Four of these walls form the square pedestal under a small robot arm, 12,000 walls a year.
- The pedestal measures 70 mm over its outer faces, and 40 mm from the base plate to the cover.
- Plate and cover each bring two M3 screws to every wall, 22.5 mm either side of its middle and 5 mm in from its outer face.
- A servo hangs from the cover. On two of the walls its M4 nuts, 7 mm across flats and 3.2 mm high, sit directly under the cover, 5 mm either side of the middle and 10.75 mm in from the outer face.
- The servo's lead, with a plug 7.8 x 2.4 mm in section, must get out at the foot.
- Loads are 50 N downward and 1.67 N m of twist on the whole pedestal.
- All four walls should be the same piece.

At 12,000 a year a progressive die pays, so the wall is stamped from 1.5 mm 5052-H32, with four tabs bent inward and tapped M3. The 2.5 mm tapping holes start only 0.75 mm beyond the bend, where holes pierced in the flat need about 3 mm; bending would draw them oval. They are therefore drilled and tapped after bending, not pierced in the flat strip.

The tabs are 8.8 mm deep and stand in pairs, with a 32 mm gap between them. A continuous flange would hit the servo's nuts, which reach to within 7 mm of the outer face. The gap continues into the wall as a notch 7 mm deep, and the lower one lets the plug out. Notches at both edges make the piece the same either way up.

The wall is 66.6 mm wide, so its ends stay 0.2 mm clear of the neighbours' inner faces. At each corner, square tabs of adjoining walls would overlap by 1.8 mm; a 4 mm radius leaves about 0.8 mm between them. Relief slots 3.8 mm deep end beyond the 3 mm bend zone, so the flat wings beside the tabs aren't dragged along.

The model, in build123d:

```python
"""Pedestal side. The outer face lies on y = 0 and the four tabs point to +y."""

from build123d import *

SHEET = 1.5
BEND_R = 1.5  # least inside radius of 5052-H32
BEND = BEND_R + SHEET
PEDESTAL_H = 40
SIDE_W, SIDE_R = 66.6, 3
NOTCH_W, NOTCH_DEPTH, NOTCH_CHAMFER, NOTCH_R = 32, 7, 4.5, 3
TAB_END, TAB_L, TAB_R = 28, 8.8, 4
TAB_HOLE, TAB_INSET = 22.5, 5
RELIEF_W, RELIEF_DEPTH = 1.5, 3.8  # reaches past the bend
STANDING = (Align.CENTER, Align.MIN)


def channel(plane, width, height):
    """Section of a bent U: the web's outer face lies on the plane's x axis, the legs rise along its y."""
    with BuildSketch(plane) as section:
        RectangleRounded(width, height + 2 * BEND, BEND, align=STANDING)
        with Locations((0, SHEET)):
            RectangleRounded(width - 2 * SHEET, height + BEND, BEND_R, align=STANDING, mode=Mode.SUBTRACT)
        Rectangle(width, height, align=STANDING, mode=Mode.INTERSECT)
    return section.sketch


def rounded(plane, corners):
    """A polygon of (x, y, radius) corners."""
    with BuildSketch(plane) as outline:
        with BuildLine():
            Polyline(*[corner[:2] for corner in corners], close=True)
        make_face()
        for x, y, radius in corners:
            if radius:
                fillet(outline.vertices().sort_by_distance((x, y, 0))[0], radius)
    return outline.sketch


def both_sides(half):
    return half + [(-x, y, radius) for x, y, radius in reversed(half)]


middle, inner = PEDESTAL_H / 2, NOTCH_W / 2
wall = Plane.XZ.shift_origin((0, 0, middle))
with BuildPart() as side:
    extrude(channel(Plane((0, 0, middle), x_dir=(0, 0, -1), z_dir=(1, 0, 0)), PEDESTAL_H, TAB_L), amount=TAB_END, both=True)
    with BuildSketch():
        with Locations(((TAB_END + inner) / 2, 0), (-(TAB_END + inner) / 2, 0)):
            RectangleRounded(TAB_END - inner, 2 * TAB_L, TAB_R)
        Rectangle(2 * TAB_END, 2 * BEND)
    extrude(amount=PEDESTAL_H, mode=Mode.INTERSECT)
    with BuildSketch(wall):
        RectangleRounded(SIDE_W, PEDESTAL_H, SIDE_R)
        Rectangle(2 * TAB_END, PEDESTAL_H, mode=Mode.SUBTRACT)
        with GridLocations(2 * TAB_END + RELIEF_W, PEDESTAL_H, 2, 2):
            SlotOverall(2 * RELIEF_DEPTH, RELIEF_W, rotation=90, mode=Mode.SUBTRACT)
    extrude(amount=-SHEET)
    for end in (1, -1):  # cable notches
        notch = both_sides([(inner, end * (middle + 1), 0), (inner, end * (middle - BEND), 0), (inner - NOTCH_CHAMFER, end * (middle - NOTCH_DEPTH), NOTCH_R)])
        extrude(rounded(wall, notch), amount=TAB_L, both=True, mode=Mode.SUBTRACT)
    with Locations((TAB_HOLE, TAB_INSET), (-TAB_HOLE, TAB_INSET)):  # tapping holes for M3, drilled and tapped after bending
        Hole(2.5 / 2)

result = side.part
```
